The rudder of a small aircraft is a foam piece behind a foam fin, with a 1.5 mm gap between them. We want a hinge with no play and no pins to line up.

Take the middle of the hinge line as datum. On one side of the tail both foam pieces share a shallow rebate, 140.6 mm along the hinge line and 12.6 mm across it, 0.5 mm deep, and the hinge is glued in there. The rudder swings 25° each way at most. The control rod pushes or pulls with up to 13 N, and the air adds 3 N. The servo has 0.2 N·m to give, so the hinge must not fight it. It works outdoors, thousands of swings a flight. One per aircraft: 3,000 a year.

A strip of polyester film bends instead of turning, so there is no play and nothing to align. It is die cut from sheet.

Thickness is the choice that matters. The film bends over the free 1.5 mm, so 25° means a radius of 3.4 mm. At 0.075 mm thick the surface then stretches by about 1.1%, which polyester stands many times over. Film of twice the thickness would stretch twice as much. Bending it takes about 6 N·mm, a small part of the servo's 200 N·mm.

Strength is ample: 16 N over 140 × 0.075 mm is 1.5 MPa. The width of 12 mm leaves about 5 mm of glue on each side of the gap, and the length fills the rebate with 0.3 mm to spare at each end. The corners are rounded to 1 mm, because a sharp one starts to peel.

The part in FreeCAD (millimetres):

```python
"""Rudder hinge."""

import FreeCAD as App
import Part
from FreeCAD import Vector

TAPE_L = 140
TAPE_W = 12
TAPE_T = 0.075
TAPE_CORNER = 1

tape = Part.makeBox(TAPE_L, TAPE_W, TAPE_T, Vector(-TAPE_L / 2, -TAPE_W / 2, 0))
corners = [e for e in tape.Edges if abs(e.Length - TAPE_T) < 1e-6]
tape = tape.makeFillet(TAPE_CORNER, corners)

result = tape
Part.show(result)
```
